A drive wheel slides onto a keyed 16 mm shaft and has to be kept there by one M6 screw in the shaft's end. The wheel's hub ends in a flat boss, 34 mm across, with a bore that opens to 17 mm at its mouth and a 5 mm keyway that reaches 10.3 mm from the axis; the shaft stops 1 mm inside this face. A lock washer 10.8 mm across goes under the screw's head. This part bridges from the screw to the hub and passes on the clamping force of 5 kN, which far exceeds any side load on the wheel. Mopped shop floors keep it damp. 300 are needed a year.

A standard large M6 washer is 18 mm across, and would catch only half a millimetre beyond the bore's mouth. I turn a plain disc of 26 mm instead. With the keyway and its own broken edge taken off, it bears on the boss over about 270 mm², so 5 kN presses with 19 MPa on average, and harder toward the bore's mouth as the disc bends.

The disc bends between the lock washer's edge and the bore's mouth, a lever of about 3.1 mm. Its rim is free to lift, so it dishes as a ring, and the stress runs round the hole and peaks at its edge. At 3 mm thick, that is about 5,000 x 3.1/(2π) x 6/(3² x 3.3 x ln(13/3.3)) = 360 MPa. Averaged from hole to rim it is 5,000 x 3.1/(2π) x 6/(3² x 9.7) = 170 MPa. C45 carries that: even as normalised bar of this diameter, with a yield point of about 305 MPa, it gives only in the skin at the hole's edge. 6061 aluminium, at about 275 MPa, would yield further in.

The 6.6 mm hole is ordinary M6 clearance. Since the shaft ends 1 mm short, the cap always clamps the hub and never the shaft. The outer edges are broken by 0.3 mm, and blackening with oil slows rust.

The model, in FreeCAD:

```python
"""End cap."""

import FreeCAD as App
import Part
from FreeCAD import Vector

END_CAP_D = 26
END_CAP_T = 3
CLEAR = {3: 3.4, 4: 4.5, 5: 5.5, 6: 6.6, 8: 9, 10: 11}


def turned(*profile):
    """The solid of a profile (radius, z) about Z."""
    points = [Vector(r, 0, z) for r, z in profile]
    face = Part.Face(Part.makePolygon(points + points[:1]))
    return face.revolve(Vector(0, 0, 0), Vector(0, 0, 1), 360)


def sleeve(d, bore, length, edge=0.3):
    """The profile of a ring with its edges broken."""
    a, b = bore / 2, d / 2
    return [(a + edge, 0), (b - edge, 0), (b, edge), (b, length - edge), (b - edge, length), (a + edge, length), (a, length - edge), (a, edge)]


END_CAP = (END_CAP_D, CLEAR[6], END_CAP_T)


def spacer(d, bore, *sizes):
    return turned((bore / 2, 0), *sleeve(d, bore, *sizes)[1:5], (bore / 2, sizes[0]))


result = spacer(*END_CAP)
Part.show(result)
```
